The front of a robot's head is a tablet behind a frame, and this is the frame. Positions are from the centre of the face, seen from the front.
- It closes an opening of 260 x 158 mm with 14 mm corners. The seat lies 2 mm behind the rim, and the plate should end about flush.
- Tablet: 228 x 154 mm, centred, touching the plate's back. Foam behind it presses it forward, and the plate keeps it in.
- Keep the picture clear: 181 x 122 mm, centred 2.5 mm up. Keep the camera clear too: 3.6 mm across, 100.5 mm to the left.
- Threads in the head: M3 at (±122.5, 67) and M2 at (±122.5, -67).
- It comes off whenever the tablet is changed.
- Visible, white, smooth to touch, indoors from 10 to 35 °C.
- Ten a year.

This is the piece people look at, and it is flat. I laser-cut it from 2 mm white acrylic, which needs no paint, comes with a smooth face and gets a clean edge from the beam. At 2 mm it ends flush with the rim.

The outline is 259.2 x 157.2 mm, a 0.4 mm gap all round. The window is 208 x 134 mm. Its width is set by the camera, whose outer edge is 102.3 mm from the centre, inside the window's 104. The picture is clear on every side. The plate still covers the tablet by 10 mm along each edge, which holds it against the foam.

Acrylic grows: over 245 mm between screws and 25 °C it moves about 0.4 mm. It also cracks if a screw pins it. So the holes are loose, 4 mm for the M3 screws and 2.8 mm for the M2. The nearest edge is almost 5 mm from a hole.

The model, in build123d:

```python
"""Face plate."""

from build123d import *

CLEAR_M2 = 2.3
CLEAR_M3 = 3.4
HEAD_W = 266
HEAD_H = 164
HEAD_CORNER = 17
HEAD_RIM = 3
FACE_PLATE_T = 2
FACE_GAP = 0.4
WINDOW = (208, 134)
FACE_SCREW_X, FACE_SCREW_Z = 122.5, 67
CUT = Mode.SUBTRACT
OPENING = (HEAD_W - 2 * HEAD_RIM, HEAD_H - 2 * HEAD_RIM, HEAD_CORNER - HEAD_RIM)

with BuildPart() as plate:
    with BuildSketch():
        RectangleRounded(OPENING[0] - 2 * FACE_GAP, OPENING[1] - 2 * FACE_GAP, OPENING[2] - FACE_GAP)
        RectangleRounded(*WINDOW, 1, mode=CUT)
        with Locations((0, FACE_SCREW_Z)), GridLocations(2 * FACE_SCREW_X, 0, 2, 1):
            Circle(CLEAR_M3 / 2 + 0.3, mode=CUT)
        with Locations((0, -FACE_SCREW_Z)), GridLocations(2 * FACE_SCREW_X, 0, 2, 1):
            Circle(CLEAR_M2 / 2 + 0.25, mode=CUT)
    extrude(amount=FACE_PLATE_T)

result = plate.part
```
